A small drone holds its height by a pressure sensor on its lower circuit board. Gusts from the rotors and stray light both upset the reading, so the sensor needs a cover that still lets slow changes of pressure through.

The sensor's top is 2.5 x 2 mm, with its pressure port in it, and lies 2.55 mm below the flat underside of a second board. The two boards are plugged together from below during assembly, and the cover must find its place without a separate step then. There is no load but its own squeeze. We build 100,000 a year.

Open-cell foam does what the brief asks: air seeps through it slowly, while gusts and light are stopped. A block of 4 x 4 mm overlaps the sensor by at least 0.75 mm on every side, which also forgives some misplacing.

It is 3 mm thick in a gap of 2.55 mm, so it is squeezed by 0.45 mm. That closes it round the sensor's top without pressing hard on the chip.

The adhesive side goes on the upper board, before the boards meet. The face on the sensor stays bare, since glue could block the port. The block is die cut from sheet, with corners of 0.5 mm radius.

The part in CadQuery (millimetres):

```python
"""Barometer foam."""

import cadquery as cq

FOAM_R = 0.5
BAROMETER_FOAM = (4, 4, 3)

result = (
    cq.Workplane("XY")
    .box(*BAROMETER_FOAM, centered=(True, True, False))
    .edges("|Z")
    .fillet(FOAM_R)
)
```
